At each end of a vacuum press's lower case, a wall closes the chamber and takes the lid's seal. Measure from the case's outer end face and from the top of its steel floor.

The wall stands on the floor and fills the 2,220 mm between the two side walls. Its top has to be level with the heated plate, 90 mm above the floor, because a thin cloth runs over both. The lid's frame comes down on the outer 50 mm; it holds a 12 mm silicone cord, centred 28 mm in. The plate begins 60 mm in and grows 3.6 mm toward the wall at 180 °C.

With 40 Pa inside, air bears on the wall with 0.1 MPa. The lid presses on the whole rim with 886 kN over 12.1 m, or 73 N/mm on average. Every joint must be vacuum tight.

Each press has two, so 120 a year.

The seal sets this section, not the load. The lid's 73 N/mm gives 1.5 MPa on a width of 50 mm. The air outside bends the wall with 0.1 × 90² / 2 = 405 N·mm per mm, about 1 MPa at its foot.

A width of 50 mm supports the lid's frame fully and puts 16 mm of steel on the inner side of the cord. It also leaves 10 mm to the plate, or 6.4 mm when this is hot. A 60 mm wall would touch the plate and stop it growing.

The wall is a solid S355 bar, sawn to 2,220 mm and welded to the floor and side walls. It goes in 95 mm high. Welding distorts it, so it is stress relieved and its top is then milled down to the 90 mm drawn. A solid bar can lose that stock anywhere without being opened.

The ends are bevelled so that they don't leak. The cord crosses their joints with the side walls, and on square ends the milling takes off the weld on top and bares the gap under the cord. Before welding, the top edge of each end gets a 13 mm × 45° bevel, filled with weld across the full 50 mm; 8 mm of its depth is left after milling, and the program draws these 8 mm.

The top is plain, since the cord sits in the lid's frame. The cloth slides over it, and it is easily wiped. Its two long edges would cut the cloth if they were sharp, so they are rounded to 1 mm after milling. This leaves 48 mm flat under the lid's frame, where 73 N/mm still gives 1.5 MPa.

CAD program (CadQuery, mm):

```python
"""Case end rim, as milled, without its welds. Origin in the middle of its foot: on the case's steel floor, 25 mm in from the outer end face."""

import cadquery as cq

WORK_Z = 950  # top of the heated plate; this and FLOOR_TOP are heights above the workshop floor
CASE_W = 2320
RIM_W = 50
FLOOR_TOP = 860
END_BEVEL = 8  # filled with weld under the lid's cord; 13 before the top is milled down by 5
EDGE_RADIUS = 1  # the cloth slides over the long edges

result = (
    cq.Workplane("XY")
    .box(RIM_W, CASE_W - 2 * RIM_W, WORK_Z - FLOOR_TOP, centered=(True, True, False))
    .faces(">Z").edges("|X").chamfer(END_BEVEL)
    .faces(">Z").edges("|Y").fillet(EDGE_RADIUS)
)
```
